We need the frame that closes the top of a balance's glass shield, guides its doors and ties its corners together. Datum: centre plane, mid-depth, bench. All glass is 3 mm.
- Corner posts end at z 320.5, x ±89 to ±98.5, y -56.7 to -41.5. M3 tie rods come up through them at (±94.7, -48.1) and pull the frame down.
- The front pane spans y -55 to -52, with its top edge at z 326.
- Side doors: inner faces x ±92.5, top edge z 325. They slide 121.5 to the rear and out.
- The top door is 178 wide and lies on ledges at z 323.5. Shut, its front edge is at y -44.4; it slides 134 to the rear. Its handle, 55 wide, needs an open path above it to y 118.
- The rear column's cap, flat at z 323.5 and reaching y 154, is glued underneath.

Volume is 3,000 a year.

Two rails, a front bar and a rear bar moulded as one ABS piece keep both door guides in line without any joints to adjust. All grooves open downward, so the piece leaves the mould in one pull, with 1 degree of draft.

The roof's underside is at z 327: 0.5 mm over the top door and 2 mm over the side doors. Two ribs under each rail leave 3.6 mm for a side door, and the outer one overlaps its edge by 4 mm. At the rear the skirts are cut away up to the roof, so the doors can run out. A block under the front bar stops the top door when it shuts. The rear bar is 2 mm thick, and the top door passes beneath it. The tie rods screw into M3 inserts, in 4 mm holes in two bosses that sit on the posts.

The model, in FreeCAD:

```python
"""Top frame."""

import math

import FreeCAD as App
import Part
from FreeCAD import Vector

GLASS, PLAY = 3, 0.3
DOOR_X = 92.5
PANE_Y = -55
POST_X, POST_Y, POST_TOP = (89, 98.5), (-56.7, -41.5), 320.5
TIE_X = 94.7
TIE_Y = -48.1
RAIL_X, RAIL_Y, RAIL_Z = (85.5, 102), (-60, 163), (314, 330.5)
ROOF_Z, BAR_Y, BAR_Z, REAR_BAR_Y = 327, (-58, -44.3), 318.5, (122, 154)
LID_HALF, LID_Z = 89, 323.5
COLUMN_Y = (97, 121, 154)
PLASTIC, MOULD_DRAFT = 2.5, 1


def drafted(x, y, z, draft):
    """A block whose sides lean in from z[0] to z[1]."""
    lean = abs(z[1] - z[0]) * math.tan(math.radians(draft))
    sections = []
    for height, inset in ((z[0], 0), (z[1], lean)):
        left, right = x[0] + inset, x[1] - inset
        front, back = y[0] + inset, y[1] - inset
        sections.append(Part.makePolygon([
            Vector(left, front, height),
            Vector(right, front, height),
            Vector(right, back, height),
            Vector(left, back, height),
            Vector(left, front, height),
        ]))
    return Part.makeLoft(sections, True, True)


(x0, x1), (y0, y1), (z0, z1) = RAIL_X, RAIL_Y, RAIL_Z
skirt, end_r = DOOR_X + GLASS + PLAY, (x1 - x0) / 2


def outline(z, inset):
    """The rail's rounded outline at height z, moved in by inset."""
    back_r, front_r = end_r - 1, 2.5
    arcs = [
        Part.makeCircle(r - inset, Vector(x, y, z), Vector(0, 0, 1), angle, angle + 90)
        for x, y, r, angle in (
            (x1 - back_r, y1 - back_r, back_r, 0),
            (x0 + back_r, y1 - back_r, back_r, 90),
            (x0 + front_r, y0 + front_r, front_r, 180),
            (x1 - front_r, y0 + front_r, front_r, 270),
        )
    ]
    edges = []
    for arc, following in zip(arcs, arcs[1:] + arcs[:1]):
        edges += [arc, Part.makeLine(arc.Vertexes[-1].Point, following.Vertexes[0].Point)]
    return Part.Wire(edges)


rail_lean = (z1 - z0) * math.tan(math.radians(MOULD_DRAFT))
rail = Part.makeLoft([outline(z0, 0), outline(z1, rail_lean)], True, True)
rail = rail.makeFillet(2, [e for e in rail.Edges if e.CenterOfMass.z > z1 - 0.01])
rail = rail.cut(drafted((x0 - 5, POST_X[1] + 0.7), (POST_Y[0] - 0.4, y1 + 5), (z0, ROOF_Z), MOULD_DRAFT))
rail = rail.cut(drafted((x0 - 5, x1 + 5), (y1 - 6, y1 + 5), (z0, ROOF_Z), MOULD_DRAFT))
for rib, z in (((LID_HALF + 0.5, DOOR_X - PLAY), LID_Z), ((skirt, skirt + 1.8), LID_Z - PLASTIC)):  # guide the doors
    rail = rail.fuse(drafted(rib, (TIE_Y, COLUMN_Y[2]), (ROOF_Z, z), MOULD_DRAFT))

bar_top = z1 - 0.3
bar = drafted((-x0 - 3, x0 + 3), (BAR_Y[0], BAR_Y[1] + 0.15), (BAR_Z, bar_top), MOULD_DRAFT)
bar = bar.makeFillet(
    1.5,
    [e for e in bar.Edges if e.CenterOfMass.z > bar_top - 0.01 and e.BoundBox.YLength < 0.01],
)
bar = bar.cut(drafted((-x1, x1), (PANE_Y - PLAY - 0.2, 0), (BAR_Z, ROOF_Z), MOULD_DRAFT))

frame = rail.fuse(rail.mirror(Vector(0, 0, 0), Vector(1, 0, 0)))
frame = frame.fuse(bar)
frame = frame.fuse(
    drafted((-TIE_X + 3, TIE_X - 3), (BAR_Y[1] - 2.2, BAR_Y[1] - 0.1), (ROOF_Z, POST_TOP + 0.5), MOULD_DRAFT)
)  # stops the top door
frame = frame.fuse(drafted((-x0 - 2, x0 + 2), REAR_BAR_Y, (ROOF_Z, ROOF_Z + 2), MOULD_DRAFT))
for x in (-TIE_X, TIE_X):  # bosses for the tie rods' inserts
    frame = frame.fuse(drafted((x - 4.6, x + 4.6), (TIE_Y - 3.6, TIE_Y + 3.6), (ROOF_Z, POST_TOP), MOULD_DRAFT))
for x in (-TIE_X, TIE_X):
    frame = frame.cut(Part.makeCylinder(4 / 2, 7, Vector(x, TIE_Y, POST_TOP)))

result = frame.removeSplitter()
Part.show(result)
```
